Three of these hold a brake's fixed plate away from its magnet, so we need 24,000 a year. An M4 screw passes through each and clamps it with about 3 kN.

Between plate and magnet lie a friction disc 5 mm thick and an armature of 6 mm, and the armature needs 0.2 mm of travel. Too little and the brake drags; much more and the magnet won't lift it.

They stand on a 95 mm circle, 120 degrees apart. The disc, 86.5 across, turns inside them and needs at least 0.5 mm of clearance. Before the hub is in, they must also keep the loose disc within 2 mm of the axis. The armature slides along them and pushes sideways with 69 N on each; its notches will be cut to suit.

The length is the sum of what lies between: 5 + 6 + 0.2 = 11.2 mm. This is the size that matters, so both ends are faced.

The diameter is squeezed from two sides. Running clearance allows 7.5 mm at most. A loose disc among three pins can shift by twice its clearance, so staying within 2 mm asks for at least 6.5. I take 7, which gives 0.75 of clearance and 1.5 of shift.

The 4.3 bore passes the screw. Outside edges are chamfered by 0.3, which leaves 17.6 mm² at each end, or 170 MPa under 3 kN. Drawn free-cutting steel stands that, and it turns quickly from bar with clean faces.

CAD program (FreeCAD, mm):

```python
"""Brake spacer."""

import FreeCAD as App
import Part
from FreeCAD import Vector

BRAKE_SEAT_AT = 173
BRAKE_L = 21
AIR_GAP = 0.2
ARMATURE_T = 6
DISC_T = 5
SPACER_D = 7
SPACER_BORE = 4.3
BRAKE_AT = BRAKE_SEAT_AT - BRAKE_L
ARMATURE_AT = BRAKE_AT - AIR_GAP - ARMATURE_T
DISC_AT = ARMATURE_AT - DISC_T
SPACER_L = BRAKE_AT - DISC_AT


def half_section(corners):
    """The face to revolve about z, from (diameter, z) corners."""
    points = [Vector(d / 2, 0, z) for d, z in corners]
    return Part.Face(Part.makePolygon(points + points[:1]))


SPACER_OUTSIDE = [(SPACER_D - 0.6, 0), (SPACER_D, 0.3), (SPACER_D, SPACER_L - 0.3), (SPACER_D - 0.6, SPACER_L)]

section = half_section(SPACER_OUTSIDE + [(SPACER_BORE, SPACER_L), (SPACER_BORE, 0)])
spacer = section.revolve(Vector(0, 0, 0), Vector(0, 0, 1), 360)

result = spacer
Part.show(result)
```
